A laboratory chiller's frame needs a rail along each upper side, left and right, to tie its front and rear walls together. Sizes are in mm: x inward from the rail's outer side, y from mid-length toward the rear, z down from its top.

- Walls: inner faces at y ±276.3, with 1.5 bend rounds. Their corner posts lie outside the rail and are joined to it at y ±253, z 15.
- Side panel, lying on top: M4 screws at x 11, y ±223.
- Left rail only: a lid outside, screws at y 0 and 221, z 15; a tank bracket inside, screws at y -141 and -97, z 18.
- Right rail only: a plate outside, screws at y 116 and 196, z 12. It brings up to 30 N of weight, and a spanner's torque on the fittings it carries. Its lower screws sit in the deck, 220 below the upper ones.
- On the left, an electrical box's roof lies at z 8 and reaches out to x 5. The tank's filler cap, at y -119, reaches out to x 19.6 beside the top leg.
- Two per machine, 3,000 a year.

Left and right rails differ only in a few screw holes, so I put the holes of both sides into one part. Turned end for end, the right rail becomes the left one. The shop then makes 3,000 of one piece, and nobody can fit the wrong hand.

It is an angle of 2 mm galvanised steel DX51D, laser cut and bent once. The upright leg is 24 mm high and takes rivets and side screws. The top leg is 18 mm wide and takes a pressed-in M4 nut 11 mm from the outer side, clear of the bend. That leaves 7 mm from the nut's middle to the free edge, where makers ask for 6.9. A leg of 17.5 mm would leave only 6.5, and the edge might bulge. At 18 mm the leg still clears the filler cap by 1.6 mm.

At 546 mm long, the rail stops 3.3 mm short of each wall and so stays clear of the rounds inside the posts' bends.

Strength is no issue. With all 30 N at the middle of the 506 mm between rivets, the upright leg alone sees 30 × 506 / 4 / 187 mm³ = 20 MPa. A spanner on the plate's fittings also pushes the rail sideways. I allow 20 N m, which over 220 mm makes 91 N, about 97 mm from the nearer rivet. The top leg alone then sees 91 × 97 × 409 / 506 / 108 mm³ = 66 MPa. Even added together, the two stay well below yield. The 2 mm sheet is there for the tapping screws, which need thread to bite.

CAD program (build123d, mm):

```python
"""Top rail, as it lies on the right. From its outer top edge at mid-length, x points outward, y to the rear and z up; on the left, y points to the front."""

import math
from build123d import *

X = Vector(1, 0, 0)
Z = Vector(0, 0, 1)
SIDES = (-1, 1)
CUT = Mode.SUBTRACT
CLEAR_M4 = 4.8
RIVET_HOLE = 4.2
CLINCH_HOLE = 5.4
TAPPING_PILOT = 3.3
CASE_DEPTH = 558
PANEL_T = 1
FRAME = 1.5
PAN = 2
POST_X = 190.5
INNER_X = POST_X - FRAME
DECK_Z = 429
DECK_INSET = 6
RAIL_HIGH, RAIL_EDGE = 24, 171  # the edge lies 7 from the clinch nuts' middles, which need 6.9
PANEL_TOP = 644
RAIL_Z = PANEL_TOP - PANEL_T
RAIL_SCREW_X, RAIL_SCREW_YS = 178, (56, 502)
DECK_RIVET_Z = 411
RAIL_RIVET_Z = 628
RAIL_RIVET_Y = 26
TANK_ROOF = 632
TANK = Vector(-142, 0, DECK_Z)
NECK = Vector(TANK.X, 160, TANK_ROOF)  # the tank's filler neck, from which the tank bracket's screws are set out
TANK_BRACKET_X = -99
TANK_SCREWS = [(TANK_BRACKET_X + 13, NECK.Y + s * 22) for s in SIDES]
TANK_RAIL_Z = 625
CARRIER_YS = (395, 475)
CARRIER_ZS = (DECK_RIVET_Z, 631)
LID_SCREW_YS = (CASE_DEPTH / 2, 500)


def block(xs, ys, zs, mode=Mode.ADD):
    """A box between two values of each coordinate."""
    with Locations((min(xs), min(ys), min(zs))):
        Box(*(abs(b - a) for a, b in (xs, ys, zs)), align=Align.MIN, mode=mode)


def rod(start, way, d, length, mode=Mode.ADD):
    """A cylinder from a point, or from each of a list of points."""
    with Locations(*[Plane(Vector(p), z_dir=way).location for p in (start if isinstance(start, list) else [start])]):
        Cylinder(d / 2, length, align=(Align.CENTER, Align.CENTER, Align.MIN), mode=mode)


def drill(start, way, d, depth):
    rod(start, way, d, depth, CUT)


def setback(t, angle=90, radius=None):
    """From a bend's outside corner to where the flat begins."""
    return ((radius or t) + t) * math.tan(math.radians(angle / 2))


def flange(a, b, out, up, t, high, angle=90, radius=None):
    """A bend and its leg. a to b is the outside corner; the sheet arrives along out and folds toward up; high counts from the corner."""
    a, b, outer = Vector(a), Vector(b), (radius or t) + t
    back = setback(t, angle, radius)
    centre = Vector(-back, outer)
    ray = [Vector(math.sin(math.radians(angle * k / 2)), -math.cos(math.radians(angle * k / 2))) for k in range(3)]
    leg = Vector(-ray[2].Y, ray[2].X) * (high - back)
    outside, inside = ([centre + r * size for r in ray] for size in (outer, outer - t))
    with BuildSketch(Plane(a, out, out.cross(up))) as section:
        with BuildLine():
            ThreePointArc(*outside)
            Polyline(outside[2], outside[2] + leg, inside[2] + leg, inside[2])
            ThreePointArc(*inside)
            Line(inside[0], outside[0])
        make_face()
    extrude(section.sketch, (b - a).length, dir=(b - a).normalized())


half = CASE_DEPTH / 2 - DECK_INSET
with BuildPart() as rail:
    block((RAIL_EDGE - INNER_X, -setback(PAN)), (-half, half), (-PAN, 0))
    flange((0, -half, 0), (0, half, 0), X, -Z, PAN, RAIL_HIGH)
    drill([(RAIL_SCREW_X - INNER_X, y - CASE_DEPTH / 2, 0) for y in RAIL_SCREW_YS], -Z, CLINCH_HOLE, PAN)
    drill([(0, s * (CASE_DEPTH / 2 - RAIL_RIVET_Y), RAIL_RIVET_Z - RAIL_Z) for s in SIDES], -X, RIVET_HOLE, PAN)
    drill([(0, s * (LID_SCREW_YS[1] - CASE_DEPTH / 2), RAIL_RIVET_Z - RAIL_Z) for s in (*SIDES, 0)], -X, TAPPING_PILOT, PAN)
    drill([(0, y - CASE_DEPTH / 2, CARRIER_ZS[1] - RAIL_Z) for y in CARRIER_YS], -X, TAPPING_PILOT, PAN)
    drill([(0, CASE_DEPTH / 2 - y, TANK_RAIL_Z - RAIL_Z) for _, y in TANK_SCREWS], -X, CLEAR_M4, PAN)

result = rail.part
```
